- A removable cover for the left side of an indoor robot's body. It keeps hands off battery plugs and the wheel controller, and comes off whenever the batteries are changed.
- Datum: hip axis; x back, y up, w outward from the robot's middle, in mm.
- Fixing: M3 threads in a tubular hoop at (-130, 89), (-130, 5), (-22, 136) and (124.5, 108). Their faces lie at w 68, 61, 72 and 70.
- Inside, battery wires reach w 108 between x -110 and -60; the controller reaches w 97 round (-13, 84).
- The hip's Ø102 tube must stay open.
- A link's fork, 15.5 in radius, swings about (75, 75) between w 70 and 138, and hangs down and back.
- The wheel passes at w 154.
- Needed: 5 a year.

The cover must bulge over the wires in front and draw in round a moving link behind. That double curve suits sintering in PA12, and five a year justify no mould.

The wall is 2.2 mm. In front it forms a dome that reaches about w 129, outside the wires and some 25 mm inside the wheel. Behind, the dome runs out into a rising ridge, scooped below to clear the link.

The lower edge arches over the hip tube and steps up to y 94 above the link's pivot, 3.5 mm over the fork.

Four bosses seat on the hoop's threads, with 3 mm of nylon under each screw head. The screws stand up to 274 mm apart, so their holes are 4 mm for M3. Wells of 6.6 mm let the driver in from outside, and the shell lifts straight off sideways.

The model, in build123d:

```python
"""Left side shell."""

import math
from functools import cache
from build123d import *

WIDTH = 360
TOP = 153  # top of the hoops above the hip


def polar(radius, angle, about=(0, 0)):
    return about[0] + radius * math.cos(math.radians(angle)), about[1] + radius * math.sin(math.radians(angle))


DECK_Z = (54, 58)
HOOP_D = 12.5
HOOP_R, HOOP_TOP = 100, TOP - HOOP_D / 2
HOOP_CENTRE = (-51, HOOP_TOP - HOOP_R)
HOOP_TAIL = (135.5, DECK_Z[1])
HOOP_W, HOOP_LEAN = 60, 0.08  # at the hip's height; the hoops part toward the top
SHELL_SCREWS = [polar(HOOP_R - 11, a, HOOP_CENTRE) for a in (152, 208)] + [(-22, HOOP_TOP - 11), (HOOP_TAIL[0] - 11, 108)]
SHELL_WALL, SHELL_SET = 2.2, 2.5
SHELL_R, SHELL_BULGE = 90, 64
SHELL_HOLE, SHELL_WELL, SHELL_LUG = 4, 6.6, (11, 17)  # coarse holes, since the screws stand far apart; half width and reach of the top lug
SHELL_ROWS = [  # behind the dome: along, bottom, top, bulge, height of the ridge; height and depth of the scoop under it, and of the vale over it
    (-52, -43, 137, 62, 48, (46, 0), (78, 9)), (-33, -43, 137, 57, 58, (40, 2), (92, 18)), (-14, -42, 137, 53, 72, (42, 5), (105, 22)),
    (5, -38, 137, 52, 85, (52, 12), (116, 21)), (24, -30, 137, 51, 95, (64, 24), (124, 17)), (44, -18, 137, 48, 103, (75, 32), (130, 12)),
    (64, -4, 137, 43, 109, (83, 32), (134, 7)), (84, 12, 137, 36, 113, (88, 25), (136, 3)), (102, 30, 137, 27, 114, (89, 15), (136, 0)),
    (116, 48, 135, 17, 113, (90, 6), (136, 0)), (126, 66, 126, 7, 106, (90, 0), (136, 0)),
]
SCOOP_HALF, VALE_HALF = 25, 21
SHELL_EDGE = [(-150, -26), (-58, -7, 12), (-58, 44, 3), (-24, 55, 10), (6, 59, 10), (18, 61, 10), (42, 74, 8), (53, 94, 12), (97, 94, 12), (120, 78, 6), (122, 71), (140, 71), (140, -70), (-150, -70)]
CUT = Mode.SUBTRACT


def bosses(places, w0, w1, d, mode=Mode.ADD):
    """Round bosses or holes that run outward."""
    with BuildSketch(Plane.XY.offset(min(w0, w1))) as section:
        with Locations(*places):
            Circle(d / 2)
    extrude(section.sketch, amount=abs(w1 - w0), mode=mode)


def outline(points):
    """A face from its corners, each with or without a radius."""
    with BuildSketch() as face:
        with BuildLine():
            Polyline(*[p[:2] for p in points], close=True)
        make_face()
        for x, y, r in (p for p in points if len(p) > 2):
            fillet(face.vertices().sort_by_distance((x, y, 0))[0], r)
    return face.sketch


def prism(points, w0, w1, mode=Mode.ADD, plane=Plane.XY):
    extrude(plane.offset(w0) * outline(points), amount=w1 - w0, dir=plane.z_dir, mode=mode)


def hoop_w(z):
    return HOOP_W + HOOP_LEAN * z


def shell_seat(screw):
    return hoop_w(screw[1]) + 1


def shell_body(wall):
    """The side shell's bulge: a dome in front that runs out in a rising ridge, scooped below to clear the pin joint."""
    y, z = HOOP_CENTRE
    rows = []
    for angle in (3, 16, 30, 45, 60, 76):
        along, r = polar(SHELL_R - wall, angle)
        rows.append((y - along, z - r, z + r, (SHELL_BULGE - wall) * r / (SHELL_R - wall), z, (z, 0), (z, 0)))
    for a, z0, z1, bulge, *shape in SHELL_ROWS:
        rows.append((a - wall * (a > 100), z0 + wall, z1 - wall, bulge - wall, *shape))
    sections, steps = [], 24
    for a, z0, z1, bulge, peak, (scoop, depth), (vale, sunk) in rows:
        points = []
        for k in range(steps + 1):
            up, out = polar(1, 180 * k / steps)
            height = peak + up * (z1 - peak if up > 0 else peak - z0)
            hollow = depth * out * math.exp(-abs((height - scoop) / (SCOOP_HALF + 0.8 * wall)) ** 3)
            hollow += sunk * out * math.exp(-((height - vale) / (VALE_HALF + 0.5 * wall)) ** 2)
            points.append((a, height, hoop_w(height) + SHELL_SET + bulge * out - hollow - (0.5 if wall and k in (0, steps) else 0)))
        sections.append(Wire([Edge.make_spline(points, parameters=list(range(steps + 1))), Edge.make_line(points[-1], points[0])]))
    return Solid.make_loft(sections)


@cache
def make_side_shell_left():
    outside = shell_body(0)
    with BuildPart() as room:
        add(shell_body(SHELL_WALL))
        for screw in SHELL_SCREWS:
            bosses([screw], 0, WIDTH / 2, 10.5, CUT)
    with BuildPart() as shell:
        add(outside)
        add(room.part, mode=CUT)
        prism(SHELL_EDGE, 0, WIDTH / 2, CUT)
        (y, z), (half, reach), face = SHELL_SCREWS[2], SHELL_LUG, shell_seat(SHELL_SCREWS[2])
        prism([(y - half, z + 4.5, 1), (y, z - half, 2), (y + half, z + 4.5, 1)], face + 3.5, face + reach)
        for screw in SHELL_SCREWS:
            bosses([screw], shell_seat(screw), shell_seat(screw) + 3, 8.4)
            bosses([screw], shell_seat(screw) + 3, WIDTH / 2, SHELL_WELL, CUT)
            bosses([screw], 0, shell_seat(screw) + 3, SHELL_HOLE, CUT)
    return shell.part


result = make_side_shell_left()
```
